- The threaded mouth through which a drone's spray tank is filled.
- Tank: rotation-moulded HDPE, 2.5 mm wall. Datum is the flat top of its filler stub, 52 mm across, with a 44 mm opening.
- Cap: M50 x 2 internal thread. Closed on its flat seal, the cap reaches 13.3 mm down from the neck's top face, and its rim must not touch anything below.
- Seal: 47.4 mm across, pressed on the top face.
- Above: an arm of the aircraft with a hose under it, 40 mm over the datum, so the mix comes in through a bent spout of up to 20 mm.
- The joint to the tank must be tight and permanent. Pressure is only about 0.03 bar, but the cap is tightened by gloved hands.
- Pesticides and rinsing agents.
- 600 a year.

Rotation moulding is too rough for a thread and a sealing face, so the neck is a separate piece, turned from HDPE and spin-welded to the stub. The tank is HDPE too, which is what lets the two fuse. At 600 a year, turning saves a mould with a split thread.

Its flange is 52 mm across, like the stub's flat top, and gives a weld ring of π/4 × (52² − 44²) = 600 mm². A 43.6 mm spigot, as long as the wall is thick, centres it in the opening. It must enter and spin freely until the flange melts: at the opening's own 44 mm it would have no play, and 43.6 mm leaves 0.2 mm all round.

The neck stands 16 mm high. The closed cap then ends 2.7 mm above the tank and clears the 2 mm flange by 0.7 mm, so the seal closes first. A relief under the thread lets the tool run out.

The bore is 39 mm. It passes the spout with room for air to escape, and leaves 4.2 mm of wall under the thread.

CAD program (build123d, mm):

```python
"""Filler neck."""

from build123d import *

TANK_WALL = 2.5
NECK_D = 50
NECK_Z = 348
NECK_TOP = 364
NECK_PITCH = 2
WELD_FLANGE_T = 2
SPIGOT_PLAY = 0.4  # across the tank's opening, so that the spigot enters and spins
NECK_BOSS = (NECK_D, NECK_PITCH, NECK_TOP - NECK_Z, 52, 44, 39)


def turned(points):
    """The half section (radius, height) of a round piece."""
    with BuildSketch(Plane.XZ) as half:
        with BuildLine():
            Polyline(*points, close=True)
        make_face()
    return half.sketch


def boss_outside(d, pitch, height, flange, opening, bore):
    """From the free end to the spigot's: thread, relief, flange. The tank's skin lies at z = 0."""
    root, relief, spigot = d / 2 - 0.65 * pitch, WELD_FLANGE_T + 1.5 * pitch, (opening - SPIGOT_PLAY) / 2
    return [(root, height), (d / 2, height - 0.65 * pitch), (d / 2, relief), (root, relief), (root, WELD_FLANGE_T), (flange / 2, WELD_FLANGE_T), (flange / 2, 0), (spigot, 0), (spigot, -TANK_WALL)]


sizes = NECK_BOSS

outside, bore = boss_outside(*sizes), sizes[-1] / 2
with BuildPart() as boss:
    revolve(turned([*outside, (bore, outside[-1][1]), (bore, outside[0][1])]), Axis.Z)

result = boss.part
```
